This hatch covers the drone's electronics and must open with one finger, without tools. The arming plug that cuts all motors has to be pulled through it while it stays shut.

Datum: x from the tail, z up; the deck's crown is at z 26.5. The opening runs from x 186 to 434, half width 16 at the rear and 27 from x 252, corners 5 mm, in skin 1.1 mm thick. A ledge 3 mm wide lies under its rim, with a gap at the front middle 14 mm long and 16 mm wide. Two magnets, 6 x 3 mm, face up at x 196, y ±7, z 21.

The plug, 10.5 long by 20.5 wide, is centred at x 340 and ends at z 23.6. A silicone cap, 60 x 31 x 1.5, closes over it flush with the deck; its skirt measures 42.6 x 26.6, and a 3 mm stud holds it 25.5 mm ahead of the plug. Rain falls on it. 150 a year.

Pulling the plug from outside calls for a well in the cover, so this is no plain lid. I sinter it in PA12, crown up, which makes well, finger cup and magnet bosses in one piece with the skin.

The well is 42 x 26 mm and 14 deep, so the cap's skirt is squeezed by 0.3 mm on each side. Nearly 16 mm stays free ahead of the plug and behind it for fingertips. The plug's hole has 0.6 mm of play, and its rim stands 2 mm above the floor to hold back water that gets past the cap. The cap lies in a recess 1.5 mm deep.

In front, a tongue 12 x 14 mm hooks 5 mm under the skin. Behind, two magnets stand 0.2 mm back from those in the ledge, so that one finger can part them. That finger goes into a cup 10 mm deep with a 5 mm lip. A ramp between the magnets guides the rear end home.

The part in CadQuery (millimetres):

```python
"""Avionics hatch. The arming plug goes in from outside, through the floor of a well between the two planes of rotors. Pull it before opening the hatch: it is no lock, and the rear end can lift off its magnets with the plug in and the motors live."""

import cadquery as cq

LEFT, RIGHT = 1, -1
BODY = (42, 0, 29.5, 17.5, 25, 19.5, 26.5, -35)
AFT_ROWS = [(0, 4, 3.5, 3, 5.5, 2.5, 6, 7, -1), (92, *BODY), (420, *BODY)]
FORE_ROWS = [
    (420, *BODY),
    (450, *BODY),
    (480, 42, 0.5, 29.5, 18.5, 25, 20.5, 28, -33.5),
    (510, 42, 4.5, 29.5, 23, 25, 25.5, 34, -28),
    (540, 42, 14, 29.5, 32, 25, 34.5, 43.5, -19),
    (570, 42, 25, 29.5, 42, 25, 44.5, 53.5, -9.5),
    (600, 42, 34, 30, 51.5, 25.5, 54, 63.5, -1.5),
    (630, 42, 39.5, 31, 59.5, 26.5, 62, 72.5, 2.5),
    (660, 42, 43.5, 32, 65.5, 27.5, 68, 79.5, 3.5),
    (690, 42, 45.5, 33, 68.5, 28, 71.5, 84.5, 2.5),
    (720, 42, 44.5, 33.5, 68.5, 28.5, 71.5, 86.5, 1),
    (750, 40.5, 41, 33.5, 64.5, 27.5, 68.5, 85, 0),
    (780, 37, 37.5, 31.5, 58.5, 25, 63, 79.5, 0),
    (810, 31, 34, 26.5, 52, 20.5, 56.5, 71, 2),
    (840, 23, 31, 19.5, 44.5, 15, 48, 59.5, 5.5),
    (870, 13, 28, 11, 36, 8, 37.5, 44.5, 12.5),
    (895, 3.5, 25, 3, 27, 2, 27.5, 29, 21.5),
]
CROWN = 0.6  # control points of the crown, as a part of its half width
SKIN = 1.1
GLUE_LINE = 0.18
BOND = SKIN + GLUE_LINE  # depth under the outer face of all that is bonded to the skin
LINER = 2.4  # depth of the tongue's underside
HATCH_OUTLINE = [(186, 16), (252, 27), (434, 27)]
HATCH_MAGNET_Z, HATCH_TOP_Z, HATCH_CUP = 21, 26.5, (202, 0, 26.5)
HATCH_R, HATCH_GAP, HATCH_REAR_GAP = 5, 0.4, 0.9
HATCH_RAMP, RAMP_PLAY = (2, 4), 0.3  # thick, high: it rides on the ledge and draws a falling hatch home
CUP, CUP_FLOOR, CUP_LIP, CUP_WALL = (28, 16, 10), 12, (5, 3), 0.9  # finger cup: long, wide, deep; its flat floor; the lip that a fingertip hooks under
WELL, WELL_R, WELL_PLAY, WELL_COLLAR = (42, 26, 14), 5, 0.6, 2  # the arming plug stands in this, inside a raised collar: long, wide, deep
CAP, CAP_PLAY, CAP_NOTCH = (60, 31, 1.5), 0.3, 10  # a silicone cap shuts the well, flush with the deck, with the plug in or out; a fingernail lifts it at the notch
CAP_STUD_X = 25.5
CAP_STUD = 3
COAMING_LEDGE = 3
TONGUE = (12, 14)  # long, wide
MAGNET_D, MAGNET_H, MAGNET_X, MAGNET_Y, MAGNET_BOSS = 6, 3, 10, 7, 8.4
MAGNET_RECESS = 0.2  # the hatch's magnets stand back, so that one finger lifts it
BAY_FRAME_TOP = 12.5
TAB_PLAY = 0.1
POWER_BOARD_X = 304
EC5 = (20.5, 10.5)
ARMING_AT = (36, 0)
FAR = 200  # reach of a cut that goes right through


def hull_outline(row, depth=0, lip=0):
    """The upper half of the fuselage's section at that depth under the outer face. It ends at the side edge, or lip beyond it."""
    x, w, z, shoulder_w, shoulder_z, foot_w, foot_z, top, _ = row
    across, up = 1 - 1.15 * depth / w, 1 - depth / (top - z)
    w = w * across
    shoulder, foot = (shoulder_w * across, z + (shoulder_z - z) * up), (foot_w * across, z + (foot_z - z) * up)
    crown = (foot[0] * CROWN, foot[1] + (top - depth - foot[1]) * 4 / 3)
    section = (
        cq.Workplane("YZ", origin=(x, 0, 0))
        .moveTo(w, z)
        .lineTo(*shoulder)
        .lineTo(*foot)
        .bezier([crown, (-crown[0], crown[1]), (-foot[0], foot[1])], includeCurrent=True)
        .lineTo(-shoulder[0], shoulder[1])
        .lineTo(-w, z)
    )
    if lip:
        section = section.lineTo(-w - lip / 5, z - lip).lineTo(w + lip / 5, z - lip)
    return section.close()


def hull(depth=0, lip=0):
    """All that lies deeper than depth in the upper half of the fuselage."""
    sections = lambda rows: [hull_outline(row, depth, lip).val() for row in rows]
    fore = cq.Solid.makeLoft(sections(FORE_ROWS))
    aft = cq.Solid.makeLoft(sections(AFT_ROWS), True)
    return cq.Workplane(obj=fore).union(cq.Workplane(obj=aft))


def layer(within, outer, inner):
    """The part of a prism that lies between two depths."""
    return within.intersect(hull(outer)).cut(hull(inner, 2))


def hatch_prism(gap):
    """The hatch's outline with round corners, drawn in by gap all round."""
    corners = [(x, -y) for x, y in HATCH_OUTLINE] + HATCH_OUTLINE[::-1]
    return (
        cq.Workplane("XY", origin=(0, 0, BAY_FRAME_TOP))
        .polyline(corners)
        .close()
        .offset2D(-gap)
        .extrude(FAR)
        .edges("|Z")
        .fillet(HATCH_R - gap)
    )


def tongue_prism(play=0):
    return cq.Workplane("XY", origin=(HATCH_OUTLINE[-1][0] - 1, 0, BAY_FRAME_TOP)).box(
        TONGUE[0] + 2 * play, TONGUE[1] + 2 * play, FAR, centered=(True, True, False)
    )


def magnet_cylinders(diameter, height):
    x = HATCH_OUTLINE[0][0] + MAGNET_X
    return (
        cq.Workplane("XY", origin=(0, 0, HATCH_MAGNET_Z))
        .pushPoints([(x, side * MAGNET_Y) for side in (LEFT, RIGHT)])
        .circle(diameter / 2)
        .extrude(height)
    )


def hatch_cover():
    """A tongue hooks under the shell in front; two magnets latch it behind, where a ramp guides it in and a cup takes a fingertip."""
    rear, (long, wide, deep), (lip, lip_t) = HATCH_OUTLINE[0][0], CUP, CUP_LIP
    tongue = layer(tongue_prism(), BOND, LINER).union(
        layer(tongue_prism(-1).intersect(hatch_prism(2 * HATCH_GAP)), SKIN / 2, (BOND + LINER) / 2)
    )

    heel, foot, front = rear + COAMING_LEDGE + RAMP_PLAY, HATCH_MAGNET_Z + RAMP_PLAY, rear + MAGNET_X
    ramp = (
        cq.Workplane("XZ")
        .polyline([(heel, FAR), (heel, foot + HATCH_RAMP[1]), (heel + HATCH_RAMP[1], foot), (front, foot), (front, FAR)])
        .close()
        .extrude(HATCH_RAMP[0] / 2, both=True)
    )
    cup = (
        cq.Workplane("XZ", origin=HATCH_CUP)
        .polyline([(0, deep), (0, -deep), (CUP_FLOOR, -deep), (long, 0), (long, deep)])
        .close()
        .offset2D(CUP_WALL)
        .extrude(wide / 2 + CUP_WALL, both=True)
    )
    bosses = magnet_cylinders(MAGNET_BOSS, FAR).union(ramp).union(cup).intersect(hull(SKIN / 2))

    behind = cq.Workplane("YZ", origin=(rear + HATCH_REAR_GAP, 0, 0)).rect(FAR, FAR).extrude(-FAR)
    cup_room = (
        cq.Workplane("XZ", origin=HATCH_CUP)
        .polyline([(lip, deep), (lip, -lip_t), (0, -lip_t), (0, -deep), (CUP_FLOOR, -deep), (long, 0), (long, deep)])
        .close()
        .extrude(wide / 2, both=True)
    )
    return (
        layer(hatch_prism(HATCH_GAP), 0, SKIN)
        .cut(behind)
        .union(tongue)
        .union(bosses)
        .cut(magnet_cylinders(MAGNET_D + TAB_PLAY, MAGNET_H + MAGNET_RECESS))
        .cut(cup_room)
    )


def under_deck(depth):
    """All that lies deeper than depth under the deck, for some way before and behind the arming plug's well."""
    return hull_outline((0, *BODY), depth).extrude(CAP[0], both=True).translate((0, 0, -HATCH_TOP_Z))


def rounded_block(long, wide, radius, bottom, height):
    return cq.Workplane("XY", origin=(0, 0, bottom)).rect(long, wide).extrude(height).edges("|Z").fillet(radius)


def cap_prism(grow=0):
    """The cap's seat and its notch, grown all round."""
    play, deep = CAP_PLAY + grow, WELL[2]
    notch = cq.Workplane("XY", origin=(-CAP[0] / 2, 0, -deep)).circle(CAP_NOTCH / 2 + grow).extrude(2 * deep)
    return rounded_block(CAP[0] + 2 * play, CAP[1] + 2 * play, WELL_R + play, -deep, 2 * deep).union(notch)


WELL_TOP = (POWER_BOARD_X + ARMING_AT[0], 0, HATCH_TOP_Z)

(long, wide, deep), across = WELL, (EC5[1] + 2 * WELL_PLAY, EC5[0] + 2 * WELL_PLAY)
well = (
    cap_prism(CUP_WALL)
    .cut(under_deck(CAP[2] + SKIN))
    .union(rounded_block(long + 2 * CUP_WALL, wide + 2 * CUP_WALL, WELL_R + CUP_WALL, -deep - CUP_WALL, 2 * deep))
    .intersect(under_deck(SKIN / 2))
)
room = (
    cap_prism()
    .cut(under_deck(CAP[2]))
    .union(rounded_block(long, wide, WELL_R, -deep, 2 * deep))
    .cut(rounded_block(across[0] + 2 * CUP_WALL, wide + 2 * CUP_WALL, CUP_WALL, -deep, WELL_COLLAR))
    .union(rounded_block(*across, 1, -2 * deep, 2 * deep))
    .union(cq.Workplane("XY", origin=(CAP_STUD_X, 0, 0)).circle(CAP_STUD / 2).extrude(deep / 2, both=True))
)
cover = hatch_cover().union(well.translate(WELL_TOP)).cut(room.translate(WELL_TOP))

result = cover
```
